Between two cross beams the 20 mm deck of our cart has an 800 mm bay with nothing under it. Design the member that runs lengthwise under the deck there and breaks up the span. Two per cart, 120 a year.

Heights go down from the deck's underside. The beams' webs are 12 mm thick with their middles 800 mm apart. Each has an upper flange 100 wide and 12 thick lying against the deck, and a lower flange starting 168 mm down. Your part must join both webs and the deck. Its share of the spread payload is 21 kN, evenly along its length. The frame is welded and painted, and works indoors.

The webs' faces are 788 mm apart, and that's the length, so both ends can be welded to them. Under 21 kN spread evenly the bending moment is 21 × 0.788 / 8 = 2.1 kN m.

A plain 12 mm plate on edge, 120 mm deep, carries that at 73 MPa even without the deck's help. No flange is needed, because the deck acts as one once it's welded on. At 120 mm it also ends well above the beams' lower flanges.

Laser cutting from S235 plate gives the one awkward feature for nothing: a notch at each upper corner, 49 × 17 mm, that lets the plate pass under the beam's upper flange to the web. It leaves 5 mm clear below and beside the flange, and its inner corner has a 6 mm radius so no crack starts there.

CAD program (CadQuery, mm):

```python
"""Stringer."""

import cadquery as cq

PLATE = 12
BAY = 350
END_BAY_Y = 1500
BEAM_Y = [-END_BAY_Y, -2 * BAY, -BAY, 0, BAY]
BEAM_W = 100
STRINGER_H = 120


def mirrored(half):
    """An outline from its right half."""
    return [*half, *((-x, y) for x, y in reversed(half))]


reach = (BEAM_Y[1] - BEAM_Y[0]) / 2
cope, notch = reach - BEAM_W / 2 - 5, PLATE + 5
stringer = (
    cq.Workplane("XY")
    .polyline(mirrored([(cope, 0), (cope, -notch), (reach - PLATE / 2, -notch), (reach - PLATE / 2, -STRINGER_H)]))
    .close()
    .extrude(PLATE)
    .edges("|Z")
    .filter(lambda e: abs(abs(e.Center().x) - cope) < 1 and abs(e.Center().y + notch) < 1)
    .fillet(6)
)

result = stringer
```
